We need a bracket that holds the vacuum pump's exhaust outlet at the back of the machine's welded base. Ten a year.

Take the outlet's axis, which runs front to back, as datum.
- The underside of the rear frame rail lies 135 mm above it. The rail reaches from 55 mm in front of the outlet's seat to 20 mm behind it.
- The outlet is a welded unit: a collar 130 mm across and 5 mm thick, with a pipe and a 55 mm flange on either side. It comes in from the rear, and its collar rests on the bracket's rear face.
- Two M6 screws hold the collar, 56 mm above and below the axis.

The site's exhaust line may push or pull the outlet with 100 N. The air is that of a workshop, with some oil mist.

The bracket only has to hang a flat seat under a rail, so one plate does it: 6 mm S235, laser-cut, welded to the rail and painted with the frame.

The hole is 60 mm, not just the pipe's size. The outlet's front flange is 55 mm across and already welded on, so it has to pass through with 2.5 mm all round. The collar still covers the hole's edge by 35 mm.

The two M6 threads are tapped straight into the plate, so nobody has to hold nuts behind it. The plate is 136 mm wide and reaches 12 mm past the lower screw, and its lower corners are rounded to 20 mm.

A 100 N push at the axis bends the plate at the rail with 100 x 135 = 13.5 N m. Its section there, 136 x 6 mm, sees 17 MPa.

CAD program (FreeCAD, mm):

```python
"""Outlet bracket."""

import FreeCAD as App
import Part
from FreeCAD import Vector

KF = {25: (40, 26.2, 28, 24), 40: (55, 41.2, 44.5, 40)}  # ISO 2861: outside, recess, tube, bore
DECK_Z = 616
TUBE = 75
DECK_T = 6
RAIL_Z = DECK_Z - DECK_T - TUBE  # underside of the top rails
RISER_PCD = 112
EXHAUST_Z = 400
OUTLET_T = 6


def drill(shape, d, a, b, at=((0, 0),)):
    return shape.cut([Part.makeCylinder(d / 2, b - a, Vector(x, y, a)) for x, y in at])


# hangs under the rear rail
w, top = RISER_PCD / 2 + 12, RAIL_Z - EXHAUST_Z
part = Part.makeBox(2 * w, w + top, OUTLET_T, Vector(-w, -w, -OUTLET_T))
corners = [
    e for e in part.Edges
    if abs(e.CenterOfMass.y + w) < 1e-6 and abs(e.CenterOfMass.z + OUTLET_T / 2) < 1e-6
]
part = part.makeFillet(20, corners)
part = drill(part, KF[40][0] + 5, -OUTLET_T, 0)
part = drill(part, 6, -OUTLET_T, 0, [(0, RISER_PCD / 2), (0, -RISER_PCD / 2)])

result = part
Part.show(result)
```
